An underwater vehicle carries a lamp ahead of its left shoulder, just above a thruster that needs shelter from knocks. Design the piece that holds the one and shields the other. Millimetres: x across (left is negative), y aft from the window's face, z up from the housing's axis.

- Lamp: face at y -104, centre x -131, z 68, looking ahead. Rim 92 across and 8 thick, body 74 across, 38 long in all. Three M3 screws on an 84 circle, one of them toward the vehicle's middle. Mass 0.23 kg.
- Its cable leaves from the back with an 18 mm fitting on its end.
- The vehicle offers a face at y 4, with an M5 thread at x -104, z 80 and an M4 thread at x -102, z 50.
- Thruster duct: 97 across, 50 long, centre x -163, y -8, z -2; axis level at 45°, its front end pointing forward and inward.
- One a year.

The lamp's face sits more than 100 mm ahead of its fixings, yet it weighs only 0.23 kg: about 0.2 N m at the bolts. Stiffness against knocks counts for more, so I join ring and bolting face with a tapering hood instead of a bare bracket.

The ring is 100 mm across over a 92.6 mm seat, which leaves 3.7 mm of wall. The lamp's rim lands on a step 5 mm deep, where three inserts take its screws, and stands 3 mm proud of the ring. A 20 mm way behind it passes the cable's fitting.

At the back an 8 mm plate takes the M5 and M4 screws. From the hood a 4 mm faceted cheek runs down outside the thruster. The whole pod is cut back to 2.5 mm clear of the duct.

A shape like this, made once, is a print: ASA, standing on the lamp's ring, with supports under the lamp's step, cheek and plate.

The model, in FreeCAD:

```python
"""Left lamp pod."""

import math
import FreeCAD as App
import Part
from FreeCAD import Vector

PORT_T = 12
TUBE_L = 300
COLLAR_T = 10
TUBE_Y = PORT_T + COLLAR_T
MID_Y = TUBE_Y + TUBE_L / 2
GLAND_WAY = 20  # passes the 18 mm fitting on the lamp's cable
FRAME_X = 87
FRAME_T = 12
HALF_W = FRAME_X + FRAME_T
ROOF_TOP = 131
NOSE_Y = 4
EAR_X = 104
EAR_Z = 80
EAR_R = 12
DUCT_R = 48.5
DUCT_L = 50
DUCT_PAD = 50
VECTOR_ANGLE, VECTOR_Z, STRUT_Y, STRUT_L = 45, -2, 116, 41
LAMP_X = 131
LAMP_Y = -104
LAMP_Z = 68
LAMP_D = 92
LAMP_BODY = 74
LAMP_RIM = 8
LAMP_PCD = 84
POD_D, POD_RING_END, POD_PLATE, POD_SCREW = 100, -70, 8, (102, 50)
CLEAR = {2.5: 2.9, 3: 3.4, 4: 4.5, 5: 5.5, 6: 6.4}
HEAD_ROOM = {3: 6.4, 4: 8, 5: 9.6}
INSERT_L = {3: 5, 4: 6, 5: 8}
X, Z = Vector(1, 0, 0), Vector(0, 0, 1)
FORWARD = App.Rotation(X, 90)  # x to the right, y up, z toward -Y


def polar(r, angle):
    return r * math.cos(math.radians(angle)), r * math.sin(math.radians(angle))


def pos(x, y, z):
    return App.Placement(Vector(x, y, z), App.Rotation())


def seat(at):
    """The place of a screw's head, or of a hole's mouth, on a face that looks forward."""
    return App.Placement(Vector(*at), FORWARD)


def sunk(place, depth):
    return place * pos(0, 0, -depth)


def station(y):
    """The plane across the hull at y, with x to the right and z up."""
    return App.Placement(Vector(0, y, 0), FORWARD)


def unified(shape):
    """The shape with its split faces and edges joined."""
    unify = Part.ShapeUpgrade.UnifySameDomain(shape, True, True, True)
    unify.build()
    return unify.shape()


def circle(x, y, r, plane):
    wire = Part.Wire(Part.makeCircle(r, Vector(x, y, 0)))
    return wire.transformed(plane.toMatrix())


def prism(points, plane, height):
    corners = [Vector(x, y, 0) for x, y in points]
    face = Part.Face(Part.makePolygon(corners + corners[:1]))
    return face.extrude(Vector(0, 0, height)).transformed(plane.toMatrix())


def block(xs, ys, zs):
    return Part.makeBox(*(b - a for a, b in (xs, ys, zs)), Vector(xs[0], ys[0], zs[0]))


def drill(place, d, depth):
    return Part.makeCylinder(d / 2, depth, Vector(0, 0, -depth)).transformed(place.toMatrix())


def lead_in(place, d, size=0.5):
    cone = Part.makeCone(d / 2 - size, d / 2 + size, 2 * size, Vector(0, 0, -2 * size))
    return cone.transformed(place.toMatrix())


def screw_hole(place, m, grip, well):
    """A clearance hole under the head, and a well over it."""
    return [drill(place, CLEAR[m], grip), drill(sunk(place, -well), HEAD_ROOM[m], well)]


def insert_hole(place, m):
    return drill(place, m + 1, INSERT_L[m] + 2)


STRUT_WAY = Vector(*polar(1, -VECTOR_ANGLE), 0)
BOW_THRUSTER = App.Placement(
    Vector(HALF_W, MID_Y - STRUT_Y, VECTOR_Z) + STRUT_WAY * (STRUT_L + DUCT_PAD),
    App.Rotation(Z, -VECTOR_ANGLE) * FORWARD)
EAR_SEAT = seat((EAR_X, NOSE_Y, EAR_Z))
CHEEK_SEAT = seat((POD_SCREW[0], NOSE_Y, POD_SCREW[1]))
LAMP_SEATS = [pos(*polar(LAMP_PCD / 2, 60 + 120 * k), 0) for k in range(3)]


def lamp_pod():
    """The right-hand pod, mirrored below for the left: a ring for the lamp, a hood back to the bolting face, and a faceted cheek outside the thruster."""
    face = seat((LAMP_X, LAMP_Y, LAMP_Z))
    cheek = [(56, 6), (56, 46), (42, 82), (16, 104), (14, 100), (38, 79), (52, 45), (52, 6)]
    ear_plate = [(EAR_X - EAR_R + 1, POD_SCREW[1] - 7), (LAMP_X, POD_SCREW[1] - 7),
                 (LAMP_X, EAR_Z + 22), (EAR_X - EAR_R + 1, EAR_Z + EAR_R)]
    across_duct = BOW_THRUSTER * pos(0, 0, DUCT_L / 2 + 10)

    front = circle(LAMP_X, LAMP_Z, POD_D / 2, station(POD_RING_END))
    back = circle(LAMP_X + 3, LAMP_Z - 2, POD_D / 2 - 8, station(NOSE_Y))
    pod = Part.makeLoft([front, back], True, False)
    pod = pod.cut(block((0, LAMP_X - 12), (POD_RING_END, NOSE_Y - POD_PLATE), (0, ROOF_TOP)))
    pod = pod.cut(block((0, 2 * LAMP_X), (POD_RING_END, NOSE_Y), (0, POD_SCREW[1] - 6)))
    pod = unified(pod.fuse(drill(sunk(face, 3), POD_D, POD_RING_END - LAMP_Y - 3)))
    pod = unified(pod.fuse(prism(cheek, across_duct, -(DUCT_L + 4))))
    pod = pod.cut(block((LAMP_X, 2 * LAMP_X), (NOSE_Y, 2 * LAMP_X), (0, ROOF_TOP)))

    plate = prism(ear_plate, station(NOSE_Y), POD_PLATE)
    corners = [e for e in plate.Edges if e.BoundBox.YLength > POD_PLATE / 2]
    pod = unified(pod.fuse(plate.makeFillet(6, corners)))

    cuts = [
        drill(face, LAMP_D + 0.6, LAMP_RIM),
        drill(face, LAMP_BODY + 0.6, NOSE_Y - POD_PLATE - LAMP_Y),
        lead_in(sunk(face, LAMP_RIM), LAMP_BODY + 0.6),
        drill(BOW_THRUSTER * pos(0, 0, DUCT_L / 2 + 3), 2 * DUCT_R + 5, DUCT_L + 6),
        drill(face, GLAND_WAY, NOSE_Y - LAMP_Y),
    ]
    cuts += [insert_hole(face * sunk(s, LAMP_RIM), 3) for s in LAMP_SEATS]
    cuts += screw_hole(sunk(EAR_SEAT, -POD_PLATE), 5, POD_PLATE, 10)
    cuts += screw_hole(sunk(CHEEK_SEAT, -POD_PLATE), 4, POD_PLATE, 10)
    for tool in cuts:
        pod = pod.cut(tool)
    return unified(pod)


result = lamp_pod().mirror(Vector(0, 0, 0), X)
Part.show(result)
```
